This is the lower body of a countertop waffle maker. It stands on the worktop (z = 0); x = y = 0 is the plates' centre and y points back.

- Hot lower plate: four 8 mm posts with M4 threads end at z = 36, at (±66.5, 38.5) and (±75, −24.5). Its heater's loop hangs to z = 41.5, and the heater's live ends to z = 34.6. Its rim, 207 mm across, ends at z = 48.5 and must shed batter outside.
- Lid hinge: axis at y = 112, z = 55. The lid's sockets, 12.2 mm wide and 5 mm deep, start at x = ±34.5.
- The lid opens to 100°, where its flat rear face lies level at z = 40.6.
- A push of 50 N acts 249 mm from the axis on the open lid.
- A 6 mm sleeve of leads crosses the hinge on its axis.
- House four mains splices and a 7.5 mm cord, which is also wound up here for storage.
- A cover shuts the splices in from below at z = 3.5 and carries the two rear feet. Its two 2.9 mm tapping screws enter at (±24.5, 84). The front feet are 8 mm pads under this body, at (±47, −67).
- 100,000 a year.

The body touches posts at baking temperature and also carries the hinge, so I press it in phenolic, which does not soften. The bowl is 3 mm thick and leaves 13.5 mm under the heater's loop and 6.6 mm under its live ends. Its 98 mm radius lies 5.5 mm inside the plate's rim, so batter drips clear at the front and sides. At the back the top of the splices' compartment lies 0.5 mm under the rim and catches it; there a 2.3 mm lip keeps it out of the bowl, but the batter stays and bakes on, as no cloth reaches under the rim and the hinge's barrel stands only 1.5 mm behind it. So the part as drawn does not shed batter at the back. Between bowl and barrel the top must drop to z = 42, open at both sides, and the ceiling beneath it to z = 39 or lower; that leaves 6.5 mm under the rim, through which batter can run off and a cloth can be drawn.

The lid's stop is a level deck at z = 40.6. Two gussets extend it to 31 mm behind the axis, which limits the stop force to 50 × 249 / 31 ≈ 400 N. Each gusset is 4.5 mm wide and about 15.5 mm deep at its root: 200 × 15 × 6 / (4.5 × 15.5²) ≈ 17 MPa.

The hinge pins are hollow, 11.8 mm outside for the sockets and 6.5 mm inside for the sleeve, with a 1 mm root radius. Slides core them. The barrel between them is closed on top against drips. The compartment below it houses the splices and serves as the cord wrap, and jaws under the bowl pinch the cord's end.

CAD program (CadQuery, mm):

```python
"""Base."""

from math import cos, hypot, radians, tan
import cadquery as cq

MEET_Z = 57
LEAD_GAP = 5
BASE_POSTS, POST_Z = [(66.5, 38.5), (-66.5, 38.5), (75, -24.5), (-75, -24.5)], 21
HOUSING_EDGE = 101
REAR_Y = 118.5
REAR_LEAN = 10
BOWL_R, BOWL_Z, BOWL_TOP, BOWL_DRAFT = 96, 25, 48, 5
WALL, SPILL_LIP = 3, 2.3  # the lip stands up inside the lower plate's rim
FOOT_Z, LEG_IN, LEG_OUT, LEG_BACK, ARCH_Z = 1, 39.5, 55.5, -55, 18
POD_X = 34
POD_FRONT = 52
POD_BACK = 128
POD_Z = 3.5
HINGE_Y = 112
HINGE_Z = 55
BARREL_R = 7
TRUNNION_D = 11.8
TRUNNION_BORE = 6.5
TRUNNION_L = 5
ROOT_R = 1
DUCT_W = 7.5
STOP_X, STOP_Y, STOP_W = 30.5, 143, 4.5  # two gussets carry the deck out under the open lid
CORD_D, CORD_Y, CORD_Z, CORD_HOLE, CORD_SQUEEZE, CORD_JAWS_Y = 7.5, 109, 14, 11, 1.5, 20
CLAMP_PITCH = 18
CORD_CLAMP_X = -23.5
LEAD_CLAMP_Y = 90
COVER_SCREWS = [(24.5, 84), (-24.5, 84)]
COVER_SEAT = 4.5
PADS, PAD_D, PAD_H = [(47, -67), (-47, -67), (36, 142), (-36, 142)], 8, 1.5
PILOT_D = 2.5
SIDES = (1, -1)


def slope(angle):
    return tan(radians(angle))


def rear_y(z):
    return REAR_Y + (HOUSING_EDGE - z) * slope(REAR_LEAN)


DECK_Z = HINGE_Z - (rear_y(HINGE_Z) - HINGE_Y) * cos(radians(REAR_LEAN))
CLAMP_Z = CORD_Z - CORD_D / 2 + CORD_SQUEEZE


def pegs(places, d, z0, z1, draft=2.0):
    """Round bosses or cored holes: d across at z0, growing by the draft toward z1."""
    h = abs(z1 - z0)
    up = cq.Vector(0, 0, 1 if z1 > z0 else -1)
    peg = cq.Solid.makeCone(d / 2, d / 2 + h * slope(draft), h, cq.Vector(0, 0, z0), up)
    return cq.Workplane("XY").pushPoints(places).eachpoint(peg)


def block(x, y, w, l, z0, z1, draft=1.0, r=0.0):
    """A drafted block: w by l at z0, growing toward z1."""
    grow = abs(z1 - z0) * slope(draft)
    near = cq.Sketch().rect(w, l)
    far = cq.Sketch().rect(w + 2 * grow, l + 2 * grow)
    if r:
        near.vertices().fillet(r).reset()
        far.vertices().fillet(r + grow).reset()
    return (
        cq.Workplane("XY", origin=(x, y, z0))
        .placeSketch(near, far.moved(cq.Location(cq.Vector(0, 0, z1 - z0))))
        .loft(ruled=True)
    )


def outline(points):
    """A sketch's face through (u, v) corners; a third number rounds that corner."""
    sketch = cq.Sketch().polygon([p[:2] for p in [*points, points[0]]])
    for u, v, r in (p for p in points if len(p) == 3):
        sketch.vertices(cq.NearestToPointSelector((u, v, 0))).fillet(r).reset()
    return sketch


def across(points, half):
    """An outline in the YZ plane, extruded by half to either side."""
    return cq.Workplane("YZ", origin=(-half, 0, 0)).placeSketch(outline(points)).extrude(2 * half)


def turned(points):
    return cq.Workplane("XZ").placeSketch(outline(points)).revolve(360, (0, 0, 0), (0, 1, 0))


def bowl_r(z):
    return BOWL_R + (z - BOWL_Z) * slope(BOWL_DRAFT)


def bowl_form(w):
    """The bowl with its two front legs and the arch between them, set in by w."""
    z0, z1, top = FOOT_Z + w, BOWL_Z + w, BOWL_TOP + w
    x0, x1, x2 = LEG_IN + w / 3, LEG_OUT - w, LEG_OUT - w + 1.5
    edge = (
        cq.Workplane("XY")
        .polyline([(x0, z0), (x1, z0), (x2, z1), (110, z1), (110, top), (-110, top), (-110, z1), (-x2, z1), (-x1, z0), (-x0, z0)])
        .threePointArc((0, ARCH_Z + w * 1.1), (x0, z0))
        .close()
    )
    front = cq.Sketch().face(edge.val())
    for x, z, r in ((x0, z0, 8 - w), (x1, z0, 3.5 - w / 2), (x2, z1, 3.5 + w / 2)):
        for s in SIDES:
            front.vertices(cq.NearestToPointSelector((s * x, z, 0))).fillet(r).reset()
    form = (
        cq.Workplane("XZ", origin=(0, 110, 0))
        .placeSketch(front)
        .extrude(220)
        .intersect(turned([(0, -1), (bowl_r(-1) - w, -1), (bowl_r(60) - w, 60), (0, 60)]))
    )

    def on_rim(e):
        p = e.positionAt(0.5)
        return abs(hypot(p.x, p.y) - bowl_r(p.z)) < 0.01 and e.BoundingBox().zmax < top - 1

    if not w:
        form = form.edges().filter(on_rim).fillet(2.5)
    return form.cut(across([(LEG_BACK - w, z0 - 0.5), (LEG_BACK - w + 7, z1), (110, z1), (110, z0 - 0.5)], 110))


def pod_form(w, z0, z1):
    grow = (z0 - BOWL_TOP) * slope(1) * (1 if w == 0 else -1) - w
    return block(0, (POD_FRONT + POD_BACK) / 2, 2 * (POD_X + grow), POD_BACK - POD_FRONT + 2 * grow, z0, z1, 1 if w == 0 else -1, 6 - w / 2)


def on_trunnions(points):
    """Turned parts on the hinge's axis, pointing out from each side of the pod."""
    return [
        turned(points).rotate((0, 0, 0), (0, 1, 0), s * 90).translate((s * POD_X, HINGE_Y, HINGE_Z))
        for s in SIDES
    ]


# on the cord, and on the leads to the lid
CLAMP_SCREWS = [(CORD_CLAMP_X, CORD_Y + s * CLAMP_PITCH / 2) for s in SIDES] + [(s * CLAMP_PITCH / 2, LEAD_CLAMP_Y) for s in SIDES]
BASE_SCREWS, BASE_SEAT = [(-x, y) for x, y in BASE_POSTS], MEET_Z - POST_Z - 4
BARREL_BACK = HINGE_Y + BARREL_R
DECK_STEP = [(BARREL_BACK + 0.2, BOWL_TOP), (BARREL_BACK + 0.7, DECK_Z)]
FLOOR_HOLE_Y = 78


def trunnion_cores():
    """The bores through the trunnions, with a round mouth; the leads pass the right one on the hinge's axis."""
    r = TRUNNION_BORE / 2
    return on_trunnions([(0, -4.6), (r, -4.6), (r + 0.1, TRUNNION_L - 0.6, 1), (r + 1.3, TRUNNION_L + 0.6), (0, TRUNNION_L + 0.6)])


ceiling, brim = DECK_Z - WALL, bowl_r(BOWL_TOP)

# the deck that stops the lid
pod = pod_form(0, POD_Z, BOWL_TOP).cut(
    across([*DECK_STEP, (POD_BACK + 1, DECK_Z), (POD_BACK + 1, BOWL_TOP)], POD_X + 1)
)

# its gussets stand in line with the side walls, above the wound cord
for s in SIDES:
    gusset = across([(POD_BACK - 6, DECK_Z), (STOP_Y, DECK_Z), (STOP_Y - 0.1, ceiling), (POD_BACK - 6, BOWL_Z - 5)], POD_X)
    pod = pod.union(gusset.intersect(block(s * STOP_X, POD_BACK, STOP_W, 40, BOWL_Z - 5, BOWL_TOP)))

# the barrel is shut on top, where the open lid drips
barrel = (
    cq.Workplane("YZ", origin=(-POD_X, 0, 0))
    .polyline([(HINGE_Y - BARREL_R, HINGE_Z), (HINGE_Y - BARREL_R - 0.2, BOWL_TOP), (BARREL_BACK + 0.2, BOWL_TOP), (BARREL_BACK, HINGE_Z)])
    .threePointArc((HINGE_Y, HINGE_Z + BARREL_R), (HINGE_Y - BARREL_R, HINGE_Z))
    .close()
    .extrude(2 * POD_X)
    .intersect(block(0, HINGE_Y, 2 * POD_X, 30, BOWL_TOP, 70, -1))
)
pod = pod.union(barrel)

for trunnion in on_trunnions([(0, -1), (TRUNNION_D / 2, -1), (TRUNNION_D / 2 - 0.06, TRUNNION_L, 0.4), (0, TRUNNION_L)]):
    pod = pod.union(trunnion)
pod = pod.edges().filter(lambda e: e.IsClosed() and abs(e.Center().x) < POD_X + 1).fillet(ROOT_R)  # the trunnions' roots

room = (
    block(0, HINGE_Y, 2 * POD_X - 9, DUCT_W + 0.3, HINGE_Z + 4.2, ceiling - 1)
    .faces(">Z")
    .edges("|X")
    .fillet(3.5)
    .union(pod_form(4, POD_Z - 1, ceiling))
    .union(pod_form(4, POD_Z - 1, BOWL_TOP - WALL).intersect(block(0, 70, 100, 62, BOWL_TOP, POD_Z)))
    .cut(pegs(CLAMP_SCREWS[:2], 7, CLAMP_Z, HINGE_Z + BARREL_R, 0.7))
    .cut(block(CORD_CLAMP_X - 1, CORD_Y, 2.5, CLAMP_PITCH, CORD_Z + CORD_D / 2, HINGE_Z + BARREL_R, 0.7))  # the cord's saddle
)
for x, y in CLAMP_SCREWS[:2]:  # ribs lead a pull on the cord into the wall
    room = room.cut(block(x - 5, y, 8, 2.5, CLAMP_Z + 1, BOWL_TOP, 0.7))
pod = pod.cut(room)

base = (
    pod.union(bowl_form(0))
    .union(pegs(COVER_SCREWS, 7.5, COVER_SEAT + 2, BOWL_Z + 1, 1))
    .union(pegs(CLAMP_SCREWS[2:], 7, CLAMP_Z, BOWL_Z + 1, 1))
    .union(block(0, LEAD_CLAMP_Y, CLAMP_PITCH, 2.5, CLAMP_Z + LEAD_GAP, BOWL_Z + 1))  # the leads' saddle
)
for k in SIDES:  # jaws that pinch the wound cord's end
    base = base.union(block(0, CORD_JAWS_Y + k * (CORD_D / 2 + 1.5), 14, 3.5, BOWL_Z - 10, BOWL_Z + 1, 1, 1.2))
base = (
    base.cut(bowl_form(WALL))
    .union(turned([(brim - 2.7, BOWL_TOP), (brim - 0.4, BOWL_TOP), (brim - 0.6, BOWL_TOP + SPILL_LIP), (brim - 2.5, BOWL_TOP + SPILL_LIP)]))
    .union(pegs(BASE_SCREWS, 14, MEET_Z - POST_Z, BOWL_Z + 1))
    .cut(pegs(BASE_SCREWS, 9.5, BASE_SEAT, BOWL_Z - 1))
    .cut(pegs(BASE_SCREWS, 5, BASE_SEAT, MEET_Z - POST_Z))
    .cut(pegs(COVER_SCREWS, PILOT_D - 0.1, COVER_SEAT + 11, COVER_SEAT + 1, 0.5))
    .cut(pegs(CLAMP_SCREWS, PILOT_D - 0.1, CLAMP_Z + 11, CLAMP_Z - 1, 0.5))
    .cut(block(0, FLOOR_HOLE_Y, 14, 8, BOWL_Z - 1, BOWL_Z + WALL + 1, 3, 3))  # leads to the lower plate
)
for core in trunnion_cores():
    base = base.cut(core)

# the grommet's notch
notch_r = CORD_HOLE / 2
notch_foot = notch_r + CORD_Z * slope(2)
notch = (
    cq.Workplane("YZ", origin=(-POD_X - 1, CORD_Y, CORD_Z))
    .moveTo(-notch_r, 0)
    .threePointArc((0, notch_r), (notch_r, 0))
    .lineTo(notch_foot, -CORD_Z)
    .lineTo(-notch_foot, -CORD_Z)
    .close()
    .extrude(5.5)
)
base = base.cut(notch).cut(pegs(PADS[:2], PAD_D + 0.6, PAD_H, 0))

result = base
```
